The blades of a rotary mower swing freely, so that they fold back when they hit a stone. This part is the pivot of one blade, under a flat steel carrier.

What it has to work with:
- The blade is 4 mm thick with a 16.3 mm hole.
- An M10 bolt passes up through the part and the carrier to a lock nut. It is tightened to about 27 kN, and the blade must still swing.
- The blade weighs about 0.12 kg, with its centre of mass 225 mm from the crankshaft, at 3,200 rpm.
- Sand and wet grass reach the joint.
- Fitters replace the part together with the blade.

Plan for 600 a year, plus spares.

At 335 rad/s the blade pulls with 0.12 × 0.225 × 335² = 3 kN. On a 16 mm bush, over the blade's 4 mm, that is 47 MPa. The pressure is modest, but sand and constant small swings wear the surface, so the bush is C45, quenched and tempered.

The bolt has to be tight while the blade stays loose. The bush's neck is therefore 4.5 mm long, 0.5 more than the blade is thick. The bolt clamps the neck against the carrier, and the blade keeps its play. The neck's end has 119 mm², so 27 kN makes about 230 MPa there, a second reason for heat treatment.

A head 28 mm across and 4 thick carries the blade from below and overlaps its hole by nearly 6 mm all round. The bore is 10.2 mm for the bolt. It is a short job on a bar lathe, and blackening adds no thickness to the fit.

CAD program (CadQuery, mm):

```python
"""Blade bush."""

import cadquery as cq

BLADE_T = 4
BLADE_PLAY = 0.5
BUSH_D, BUSH_HEAD, BUSH_HEAD_T, BUSH_HOLE = 16, 28, 4, 10.2
BUSH_L = BLADE_T + BLADE_PLAY

bush = cq.Workplane("XY").circle(BUSH_D / 2).extrude(BUSH_L)
head = cq.Workplane("XY").circle(BUSH_HEAD / 2).extrude(-BUSH_HEAD_T)

result = bush.union(head).faces(">Z").workplane().hole(BUSH_HOLE)
```
